Spare fibre in a splice drawer is wound round two guides, one at each end of the splice trays. Fibre may not bend tighter than 30 mm radius and must not spring off upwards. Take the guide's centre as datum, with x pointing away from the trays, which end 23 mm behind it. The floor has an M3 thread at x = 16 in a collar 4.2 mm across and 1.1 high, and two pegs, 4 mm across and 0.7 high, at x = 9 and 18 to either side. Cable clamps begin 56 mm from the centre, toward the rear. Loads are only a hand's tug on the fibre, in dry rooms up to 60 °C. Quantity: 6,000 a year.

Fibre only turns on the side away from the trays, so half a ring is enough. Its radius is 36 mm at the rim and 35.8 at the foot after 1 degree of draft, above the 30 mm limit all the way down.

It is moulded in ABS as an open cup, 12 mm high with 2 mm walls and floor. Three tabs at the rim, each 32 degrees wide, reach out to 48 mm radius and keep the coils down. That stays 8 mm short of the clamps.

One M3 screw holds it through a boss 3.3 mm high, with a pocket underneath that clears the floor's collar. One screw alone would let it turn, so two 4.6 mm holes drop over the pegs. Edges at the foot are rounded.

The model, in CadQuery:

```python
"""Half ring."""

import math

import cadquery as cq

CLEAR_M3 = 3.4
RING_R = 36
RING_H = 12
RING_WALL = 2
RING_DRAFT = 1
RING_TAB_R, RING_TAB_ANGLE = 48, 32
RING_SCREW = 16
RING_PEGS = [(9, -18), (9, 18)]
PEG_HOLE = 4.6
BOSS_D, BOSS_H = 9.5, 3.3
POCKET_H, POCKET_D = 1.4, 4.8  # room under a boss for the floor's collar
SIDES = (-1, 1)


def ring_envelope(inset=0):
    """The drafted outside of a half ring or, with an inset, its hollow."""
    r = RING_R - inset
    y = math.sqrt(r**2 - inset**2)
    outline = (
        cq.Sketch()
        .segment((inset, -y), (inset, y))
        .arc((inset, y), (r, 0), (inset, -y))
        .assemble()
        .vertices("<X")
        .fillet(3 - inset)
        .reset()
    )
    return (
        cq.Workplane("XY", origin=(0, 0, RING_H))
        .placeSketch(outline)
        .extrude(inset - RING_H, taper=RING_DRAFT)
        .faces("<Z")
        .edges()
        .fillet(0.7)
    )


half = RING_TAB_ANGLE / 2
c, s = math.cos(math.radians(half)), math.sin(math.radians(half))
tab_inner = RING_R - 2 * RING_WALL
tab = (
    cq.Workplane("XY", origin=(0, 0, RING_H - RING_WALL))
    .moveTo(tab_inner * c, -tab_inner * s)
    .lineTo(RING_TAB_R * c, -RING_TAB_R * s)
    .threePointArc((RING_TAB_R, 0), (RING_TAB_R * c, RING_TAB_R * s))
    .lineTo(tab_inner * c, tab_inner * s)
    .threePointArc((tab_inner, 0), (tab_inner * c, -tab_inner * s))
    .close()
    .extrude(RING_WALL)
    .edges("|Z")
    .edges(">X")
    .fillet(2)
)

ring = tab
for side in SIDES:
    ring = ring.union(tab.rotate((0, 0, 0), (0, 0, 1), side * (90 - half)))
ring = ring.union(ring_envelope()).cut(ring_envelope(RING_WALL))

# screw boss
boss = cq.Solid.makeCone(
    BOSS_D / 2, BOSS_D / 2 - 0.2, BOSS_H, pnt=cq.Vector(RING_SCREW, 0, 0)
)
screw = cq.Workplane("XY", origin=(RING_SCREW, 0, 0))
ring = (
    ring.union(cq.Workplane(obj=boss))
    .cut(screw.circle(CLEAR_M3 / 2).extrude(BOSS_H))
    .cut(screw.circle(POCKET_D / 2).extrude(POCKET_H))
)

# peg holes
ring = ring.cut(
    cq.Workplane("XY").pushPoints(RING_PEGS).circle(PEG_HOLE / 2).extrude(RING_WALL)
)

result = ring
```
